Two posts, each 22 mm wide and 12 mm deep, stand 620 mm apart over their outer faces at the front of a robot's clear hood; a member across their tops must join them and bear the front of a 0.8 kg lid. Seen from the front, distances run from the right outer face and up from the posts' tops. The lid rests at 41 mm, and its bends have a 9 mm inside radius. Rods from the housing behind end at 17 and 603 mm, 23.5 up, with M5 threads. Thumb screws M4 hold the front pane at 192 and 428 mm, 30 up. A plate behind each joint has two M3 screws 10 mm apart, 10 up, centred 11 mm from the end. A lid switch of 6 x 10 mm is sunk upright in the top, flush with it, at 590 mm, and its lead leaves at the back. The yearly need is 60.

Half of the lid's weight, 4 N, bends a bar of this height by only about 0.02 mm, so the corners matter more than the span. The bar is 23 mm high between them and 41 mm at the ends, where gussets run down to the posts. They give each joint its screws and keep the frame square.

The left gusset also takes the lid switch: a 6.1 mm bore 10 mm deep, then a narrower one for the lead, which meets a cross hole from the back. The straight part of the bar is too low for this depth.

The thickness is 12 mm, flush with the posts. The rods' M5 screws are countersunk, so the pane lies flat on the front. The upper corners have the lid's 9 mm radius.

The outline is milled from 12 mm 6061 plate, in one piece with its gussets, and anodised black.

The model, in CadQuery:

```python
"""Top bar, where it stands in the robot: the front is at x = -320, y runs from the right outer face, and the posts' tops are at z = 566."""

import cadquery as cq

PITCH = {2.5: 0.45, 3: 0.5, 4: 0.7, 5: 0.8, 6: 1, 6.35: 0.907, 10: 1}  # 6.35: 1/4-28 flat-bottom fluid port; 10: M10 x 1
CLEAR = {2.5: 2.9, 3: 3.4, 4: 4.5, 5: 5.5, 10: 10.5}
CONE = {3: 6.72, 4: 8.96, 5: 11.2}  # countersinks, ISO 10642
PANE = 3
LENGTH = 620
TOP = 610
MID = LENGTH / 2
FRAME_X, POST_W = (-320, -308), 22
HOOD_TOP, BAR_Z, GUSSET_Z, GUSSET_Y, CORNER_R = TOP - PANE, 584, 566, 39, 9
POST_Y_MID = (POST_W / 2, LENGTH - POST_W / 2)
FRAME_MID = sum(FRAME_X) / 2
TIES = [(17, 589.5), (LENGTH - 17, 589.5)]
THUMB_TOP = [(MID - 118, 596), (MID + 118, 596)]
FRAME_PLATE_HOLES = (10, 20)
FRAME_PLATE_SCREWS = [(y + a * FRAME_PLATE_HOLES[0] / 2, GUSSET_Z + b * FRAME_PLATE_HOLES[1] / 2) for y in POST_Y_MID for a in (-1, 1) for b in (-1, 1)]
LID_SWITCH = (FRAME_MID, 590)
REED_L = 10
LID_LEAD_Z = HOOD_TOP - REED_L - 11


def tap(m, depth):
    """Blind tapped hole along -x: the core hole goes three pitches deeper and ends in the drill's point."""
    core, end = (m - PITCH[m]) / 2, depth + 3 * PITCH[m]
    return (
        cq.Workplane("XY")
        .polyline([(0, 0), (0, m / 2), (-depth, m / 2), (-depth, core), (-end, core), (-end - 0.6 * core, 0)])
        .close()
        .revolve(360, (0, 0), (1, 0))
    )


half = [(0, HOOD_TOP), (0, GUSSET_Z), (POST_W, GUSSET_Z), (GUSSET_Y, BAR_Z)]
thick = FRAME_X[1] - FRAME_X[0]
front = cq.Plane(origin=(FRAME_X[0], 0, 0), xDir=(0, 0, 1), normal=(-1, 0, 0))  # local axes: z, y

bar = (
    cq.Workplane("YZ", origin=(FRAME_X[0], 0, 0))
    .polyline(half + [(LENGTH - y, z) for y, z in half[::-1]])
    .close()
    .extrude(thick)
)
bar = bar.edges("|X").filter(lambda e: abs(e.Center().z - BAR_Z) < 0.01).fillet(8)
bar = bar.edges("|X and >Z").fillet(CORNER_R)

bar = (
    bar.copyWorkplane(cq.Workplane(front))
    .pushPoints([(z, y) for y, z in TIES])
    .cskHole(CLEAR[5], CONE[5], 90)
    .pushPoints([(z, y) for y, z in THUMB_TOP])
    .hole(4)
)

screw = tap(3, 7.5)
for y, z in FRAME_PLATE_SCREWS:
    if z > GUSSET_Z:
        bar = bar.cut(screw.translate((FRAME_X[1], y, z)))

reed = (
    cq.Workplane("XZ")
    .polyline([(0, 0), (3.05, 0), (3.05, -REED_L), (2.25, -REED_L - 0.48), (2.25, -REED_L - 14), (0, -REED_L - 15.35)])
    .close()
    .revolve(360, (0, 0), (0, 1))
)
bar = bar.cut(reed.translate((*LID_SWITCH, HOOD_TOP)))

bar = (
    bar.copyWorkplane(cq.Workplane("YZ", origin=(FRAME_X[1], 0, 0)))
    .pushPoints([(LID_SWITCH[1], LID_LEAD_Z)])
    .hole(4.2, thick / 2)
)

result = bar
```
